Design the rear half of a toy robot's pelvis, which carries both swinging legs; the datum is the middle of the hip shaft, on the seam with the front half. Three steel shafts run crosswise, the 6 mm hip shaft at the datum and two of 5 mm, 3 mm higher and 11 mm before and behind it; the thighs swing from 17.3 mm out and reach 15 mm up, and each leg can put 150 N on a 5 mm shaft, 32 mm out, and 2.6 N m of sideways bending on the hip shaft. A two-armed rocker turns on upright 8 mm pivots centred 13 mm up, its hub 6.8 mm high and its 4 mm arms reaching 24 mm to each side, with a 6.5 × 12 mm crosswise spring 16 mm behind its axis; the torso's waist, 61 mm wide and 25 mm deep behind the seam, comes down to 18.9 mm and has 8.9 mm holes at x ±22, 24.5 mm up. The torso's own lowest screws are driven from behind at x ±10, 26 mm up, and two 1.1 mm motor wires for each leg pass the flanks at the seam, 6.4 mm down. Make it for 100,000 robots a year.

The legs hang on three shafts, and one of them lies in front of the seam. If the bores were split between the halves, the screws would have to hold the legs on. So I let each flank of this half reach across the seam as a tongue, 16 mm long and 13 mm high, and all three bores are closed holes in one piece: 6.1 mm and 5.1 mm, formed by side cores in the mould.

It is moulded in ABS with 2.2 mm walls. The leg's 150 N acts 32 mm out and the flanks hold the shaft 15.6 mm out, so the near flank takes 150 × (32 + 15.6) / 31.2 = 229 N. At the front bore the tongue has tapered to 2.0 mm, which gives 229 / (5 × 2.0) = 23 MPa in the bore; ABS yields at about 40 MPa.

In bending, the front tongue is too weak to stand alone. The hip bore leaves it a section modulus of 39 mm³ at the seam, so it would see 229 × 11 / 39 = 65 MPa, and with plain edges the front half's notch would catch its tip only after nearly 0.2 mm. So each tongue has crush ribs 0.3 mm high and 1.6 mm wide along its upper and lower edges, and its tip rests in the notch from the start. They run from the seam to the tip, as ribs at the tip alone would lock the tongue in the mould; the notch narrows inward, so they bite only in the last 3 mm. Propped there, the tongue sees about 13 MPa at the seam and 16 MPa at the front bore, where the prop's 125 N bends it over 5 mm. The rib, drafted to 1.3 mm there, takes that at 125 / (1.3 × 3) = 32 MPa. The wires' notch stops 0.3 mm below the tongue, as the lower rib would otherwise overhang it and lock in the mould too.

Above the hips the body widens over the thighs. Two shelves, 1.8 mm thick, take the rocker's pivots in half bearings that the front half closes, and short ribs 12.1 mm apart hold the spring's ends. The flanks are notched for the rocker's arms. Two screw sleeves pass through the torso's holes, so they lock the waist as well as the front half.

CAD program (CadQuery, mm):

```python
"""Pelvis back. Y points up from the floor, with the hip shaft at y = 130, and Z points forward from the seam.

The half is drawn toward +Z and mirrored at the end, so that it lies at -Z.
"""

import math
import cadquery as cq

LEG_X = 32  # each leg's seam from the middle
HIP_Z = 130
LINK_Y, LINK_RISE = 11, 3  # two levelling links inside each leg, one before and one behind its axis: their pins from hip and ankle
LINKS = (-LINK_Y, LINK_Y)
WALL = 2.2
DRAFT, FINE_DRAFT, LEAN = 1, 0.6, 2  # degrees on ends, on bosses and ribs, and on the flanks of shells
NOTCH_DRAFT = 3  # of the flanks of deep notches and of what lies in them: the steel shuts along these too
TALL = 50  # higher than any shell
PLAY = 0.2
CLOSE_PLAY = 0.1
CLEAR_D, POST_D, WELL_D, TUBE_D = 2.6, 5, 5.2, 7.8
WELL_FLOOR, SPIGOT = 2, 1
HIP_SHAFT_D = 6
LINK_SHAFT_D = 5
ROCKER_Z = 143
ROCKER_T = 4
ROCKER_PIVOT_D = 8
SHELF_AT = 3.6
SHELF_T = 1.8
SHELF_X = 7.6
TAIL_T = 2.4
CENTRING_Y = 16
CENTRING_D = 6.5
CENTRING_L = 12
LEG_WIRE_Z = 123.6
TRUNK_FORM = [(-1, 0), (-1, 0.36), (-0.7, 1), (0.7, 1), (1, 0.36), (1, 0)]  # corners: across -1 to 1, height 0 to 1
TRUNK_JOINTS = [0.9, 0.1, 0.5, 0.9, 0.1]  # where the curves round the corners meet, as shares of the sides
PELVIS_ROWS = [(120, 33, 13), (123, 34, 19), (131, 35, 24.5), (146, 34.7, 28), (156, 33.3, 27.7), (167, 32.7, 27.4)]  # y, half width, height
CROTCH_X, BELT_BOTTOM, BELT_TOP = 16.7, 146, 162.5
PELVIS_SCREWS = [(22, 154.5, 10), (-22, 154.5, 10), (0, 124.2, -5.5)]
TONGUE_BOTTOM, TONGUE_TOP, TONGUE_L = 125, 138, 16  # the back half's flanks reach across the seam and carry all three shafts
CRUSH_W, CRUSH_H = 1.6, 0.3  # ribs along the tongues' upper and lower edges, which the front half's notches crush at the tips
TORSO_SCREWS = [(10, 156), (-10, 156)]


def tan(degrees):
    return math.tan(math.radians(degrees))


def block(x0, x1, y0, y1, z0, z1, draft=FINE_DRAFT, grow=0):
    """A rectangle, true to size at z0, raised to z1. It narrows on the way, or widens if draft is negative."""
    high = abs(z1 - z0)
    base, tip = (z1, z0) if draft < 0 else (z0, z1)
    grow += max(-high * tan(draft), 0)
    plane = cq.Plane(
        origin=((x0 + x1) / 2, (y0 + y1) / 2, base),
        xDir=(1, 0, 0),
        normal=(0, 0, math.copysign(1, tip - base)),
    )
    return (
        cq.Workplane(plane)
        .rect(abs(x1 - x0) + 2 * grow, abs(y1 - y0) + 2 * grow)
        .extrude(high, taper=abs(draft))
    )


def pin(at, d, z0, z1, draft=0):
    """A round pin of diameter d at z0, up or down to z1; draft as for a block."""
    high = abs(z1 - z0)
    start, way = cq.Vector(at[0], at[1], z0), cq.Vector(0, 0, math.copysign(1, z1 - z0))
    if draft:
        return cq.Solid.makeCone(d / 2, d / 2 - high * tan(draft), high, start, way)
    return cq.Solid.makeCylinder(d / 2, high, start, way)


def rib(x0, x1, y0, y1, z=0):
    """A rib from level z out to the shell's wall."""
    return block(x0, x1, y0, y1, z, TALL, -FINE_DRAFT)


def section(row, tilt, skirt):
    """One cross-section of the half shell."""
    y, wide, high = row
    spots = [
        cq.Vector(across * (wide - up * high * tan(LEAN)), y + tilt * up * high, up * high)
        for across, up in TRUNK_FORM
    ]
    below = [a + (a - b) * (skirt / b.z) for a, b in ((spots[0], spots[1]), (spots[-1], spots[-2]))]
    joints = [a + (b - a) * share for a, b, share in zip(spots, spots[1:], TRUNK_JOINTS)]
    return cq.Wire.assembleEdges([
        cq.Edge.makeLine(below[0], joints[0]),
        *(cq.Edge.makeBezier([a, corner, b]) for a, corner, b in zip(joints, spots[1:], joints[1:])),
        cq.Edge.makeLine(joints[-1], below[1]),
        cq.Edge.makeLine(below[1], below[0]),
    ])


def along(rows):
    """Distance travelled from the first row to each."""
    run = [0]
    for a, b in zip(rows, rows[1:]):
        run.append(run[-1] + math.hypot(b[0] - a[0], max(abs(q - p) for p, q in zip(a[1:], b[1:]))))
    return run


def faired(rows, count):
    """Rows at even steps, on curves that pass through the given ones without overshooting them."""
    run = along(rows)
    rates = [[(q - p) / (t - s) for p, q in zip(a, b)] for a, b, s, t in zip(rows, rows[1:], run, run[1:])]
    slopes = [rates[0], *([2 * p * q / (p + q) if p * q > 0 else 0 for p, q in zip(a, b)] for a, b in zip(rates, rates[1:])), rates[-1]]
    out = []
    for i in range(count):
        s = run[-1] * i / (count - 1)
        k = min(sum(r <= s for r in run), len(rows) - 1) - 1
        h = run[k + 1] - run[k]
        t = (s - run[k]) / h
        out.append([(1 + 2 * t) * (1 - t) ** 2 * a + t * (1 - t) ** 2 * h * p + t * t * (3 - 2 * t) * b + t * t * (t - 1) * h * q
                    for a, b, p, q in zip(rows[k], rows[k + 1], slopes[k], slopes[k + 1])])
    return out


def sunk(rows, inset):
    """The rows of the surface that lies inset under the given one, both ends included."""
    out = []
    for k, row in enumerate(rows):
        a, b = rows[max(k - 1, 0)], rows[min(k + 1, len(rows) - 1)]
        flank, top = [(b[i] - a[i]) / (b[0] - a[0]) for i in (1, 2)]
        mean = (2 * flank + top) / 3
        shift = inset * mean / math.hypot(1, mean)
        moves = [s * shift - inset * math.hypot(1, s) for s in (flank, top)]
        out.append([row[0] + shift, row[1] + moves[0], row[2] + moves[1]])

    def at(y):
        k = min(max(sum(r[0] <= y for r in out), 1), len(out) - 1)
        t = min(max((y - out[k - 1][0]) / (out[k][0] - out[k - 1][0]), 0), 1)
        return [y, *(p + t * (q - p) for p, q in zip(out[k - 1][1:], out[k][1:]))]

    low, high = rows[0][0] + inset, rows[-1][0] - inset
    return [at(low), *(r for r in out[1:-1] if low + 0.4 < r[0] < high - 0.4), at(high)]


def shell(rows, inset=0, count=14):
    """Half a body, lofted along Y through rows (y, half width, height). It reaches a little below the parting."""
    if inset:
        rows = sunk(faired(rows, 2 * count), inset)
    rows = faired(rows, count)
    tilts = [tan(DRAFT) * (1 - 2 * k / (count - 1)) for k in range(count)]
    wires = [section(row, tilt, 1.5 + inset / 4) for row, tilt in zip(rows, tilts)]
    return cq.Workplane(obj=cq.Solid.makeLoft(wires))


def pelvis_body(inset):
    body = shell(PELVIS_ROWS, inset)
    for side in (1, -1):  # room for the thighs
        thigh = (side * CROTCH_X, side * 45, 110, BELT_BOTTOM)
        body = body.cut(
            block(*thigh, 0, TALL, -FINE_DRAFT, inset).union(block(*thigh, -4, 0, 0, inset))
        )
    return body


def tube(screw, z1=TALL):
    """A sleeve that reaches across the parting to the post of the other half."""
    return pin(screw, TUBE_D, -screw[2] - SPIGOT, z1, -FINE_DRAFT)


def wells(screws):
    """In each sleeve: a socket for the post, a floor with the screw's hole, and the well for head and driver."""
    return [cut for s in screws for cut in (
        pin(s, WELL_D, WELL_FLOOR - s[2], TALL, -FINE_DRAFT),
        pin(s, CLEAR_D, -s[2] - 0.5, WELL_FLOOR - s[2] + 0.5),
        pin(s, POST_D + PLAY, -s[2], -s[2] - 2 * SPIGOT, -10),
    )]


def pelvis_ports():
    """The open top, in the flanks the ways of rocker and wires, and holes for the driver of the torso's screws."""
    ports, rocker = [block(-42, 42, BELT_TOP, 172, -1, 33)], ROCKER_T / 2 + 0.3
    for side in (1, -1):
        x0, x1 = side * (CROTCH_X - WALL - 1), side * (CROTCH_X + 2)
        ports.append(block(x0, x1, ROCKER_Z - rocker, ROCKER_Z + rocker, 6.4, -1, -NOTCH_DRAFT))
        ports.append(block(x0, x1, LEG_WIRE_Z - 1.2, TONGUE_BOTTOM - CRUSH_H, -1, 3.5, DRAFT))  # leaves the flank under the lower crush rib
    low = PELVIS_SCREWS[2]  # its post passes under the hip shaft
    ports.append(pin(low, POST_D + 1.1, -1, -low[2] - 0.8, DRAFT))
    return ports + [pin(at, WELL_D + 0.6, 22, 33, -DRAFT) for at in TORSO_SCREWS]


# what is left standing inside the shell
fittings = [tube(screw) for screw in PELVIS_SCREWS]
for way in (1, -1):
    fittings.append(rib(-SHELF_X, SHELF_X, ROCKER_Z + way * SHELF_AT, ROCKER_Z + way * (SHELF_AT + SHELF_T)))
    for side in (1, -1):  # the centring spring's ends bear on these, above and below the rocker's tail
        fittings.append(rib(
            side * (CENTRING_L / 2 + 0.05), side * (SHELF_X - 0.3),
            ROCKER_Z + way * (TAIL_T / 2 + 0.35), ROCKER_Z + way * (SHELF_AT + 0.5),
            CENTRING_Y - CENTRING_D / 2 - 0.5,
        ))

room = pelvis_body(WALL)
for fitting in fittings:
    room = room.cut(fitting)

# what lies above the parting, less its room
pelvis = (
    pelvis_body(0)
    .intersect(cq.Workplane("XY").box(100, 200, TALL, centered=(True, False, False)))
    .cut(room)
)

# screw bosses and openings
for screw in PELVIS_SCREWS:
    if screw[2] > -SPIGOT:
        pelvis = pelvis.union(tube(screw, 0))
for opening in wells(PELVIS_SCREWS) + pelvis_ports():
    pelvis = pelvis.cut(opening)

# the rocker's pivot
pelvis = pelvis.cut(
    cq.Workplane("XZ", origin=(0, ROCKER_Z, 0))
    .circle((ROCKER_PIVOT_D + CLOSE_PLAY) / 2)
    .extrude(SHELF_AT + SHELF_T + 0.3, both=True)
)

for side in (1, -1):
    pelvis = pelvis.union(
        block(side * (CROTCH_X - WALL), side * CROTCH_X, TONGUE_BOTTOM, TONGUE_TOP, 0, -TONGUE_L)
    )
    # one block through each tongue leaves a crush rib on both of its edges
    pelvis = pelvis.union(block(
        side * (CROTCH_X - (WALL + CRUSH_W) / 2), side * (CROTCH_X - (WALL - CRUSH_W) / 2),
        TONGUE_BOTTOM - CRUSH_H, TONGUE_TOP + CRUSH_H, 0, -TONGUE_L,
    ))

pelvis = pelvis.mirror("XY", (0, 0, 0))

# the seats of the three shafts in each flank of the pelvis, which pins of a side core form
for side in (1, -1):
    start = CROTCH_X - WALL - 1
    pelvis = pelvis.cut(
        cq.Workplane("YZ", origin=(side * start, 0, 0))
        .pushPoints([(HIP_Z, 0)])
        .circle((HIP_SHAFT_D + CLOSE_PLAY) / 2)
        .pushPoints([(HIP_Z + LINK_RISE, y) for y in LINKS])
        .circle((LINK_SHAFT_D + CLOSE_PLAY) / 2)
        .extrude(side * (2 * LEG_X - start))
    )

result = pelvis
```
